Behind this cover lies the split nut that drives a syringe pump's pusher. It keeps nut and slide in their pocket and takes the thrust when the pump withdraws.
- Lies flush in a T-shaped recess, 3 mm deep. Heights from the deck: stem 50 mm wide from 1.5 to 28; bar 96 mm wide from 28 to 48, its corners 4.2 mm in radius.
- Four M3 threads at 20 mm either side of the centreline, heights 7 and 24.
- A 7.94 mm lead screw passes through at height 12, on the centreline. It stays in place when the nut is changed.
- The nut presses on it with 334 N, and with up to 650 N when the pusher stalls against its stop, over a width of 30 mm.
- Nothing may stand out toward the end block.
- 1,500 a year.

The screw can't be drawn out to change the nut, so a plain hole for it won't do. I cut a slot 10 mm wide, open at the lower edge, and the cover lifts off upward past the screw.

The plate is 3 mm 6061-T6, which fills the recess, laser cut with 0.3 mm of play at the sides and top and then anodised. Countersunk M3 screws keep the face flush.

The slot's end at height 17 leaves the weakest section, 30.7 mm high. At a stall, half the thrust acts about 12.5 mm inside the screws: 325 × 12.5 / (30.7 × 3² / 6) = 88 MPa, far below the alloy's yield of about 275. The two lower screws are nearer the thrust and then hold about 229 N each.

The part in CadQuery (millimetres):

```python
"""Nut cover, drawn lying on its outer face: the pusher's y (across) and z (height from the deck) are x and y here."""

import cadquery as cq

AXIS_Z = 12
PUSHER_LOW = 1.5
SCREW_WAY = 10
SLIDE_Z = (30, 46)
SLIDE_WAY = 92
POCKET_R = 4.2
NUT_COVER_T, NUT_COVER_W, LEDGE, NUT_SCREWS = 3, 50, 2, [(y, z) for y in (-20, 20) for z in (7, 24)]


def nut_cover_outline(play=0):
    """In the pusher's y and z: a T over the ways of the slide and the nut."""
    stem, bar, low, high = NUT_COVER_W / 2 - play, SLIDE_WAY / 2 + LEDGE - play, SLIDE_Z[0] - LEDGE + play, SLIDE_Z[1] + LEDGE - play
    half = [(stem, PUSHER_LOW), (stem, low), (bar, low), (bar, high)]
    return half + [(-y, z) for y, z in half[::-1]]


def nut_cover_blank():
    """Slotted from below: it lifts off the screw, and both halves of the nut follow."""
    slot = cq.Workplane("XY").slot2D(2 * AXIS_Z + SCREW_WAY, SCREW_WAY, 90).extrude(NUT_COVER_T)
    return (
        cq.Workplane("XY")
        .polyline(nut_cover_outline(0.3))
        .close()
        .extrude(NUT_COVER_T)
        .edges("|Z and (<X or >X)")
        .fillet(POCKET_R)
        .cut(slot)
    )


# The screws are countersunk from the underside, where the local y runs along -Y
underside = cq.Workplane(cq.Plane(origin=(0, 0, 0), xDir=(1, 0, 0), normal=(0, 0, -1)))

result = (
    nut_cover_blank()
    .copyWorkplane(underside)
    .pushPoints([(y, -z) for y, z in NUT_SCREWS])
    .cskHole(2 * 1.7, 2 * 3.4, 90)
)
```
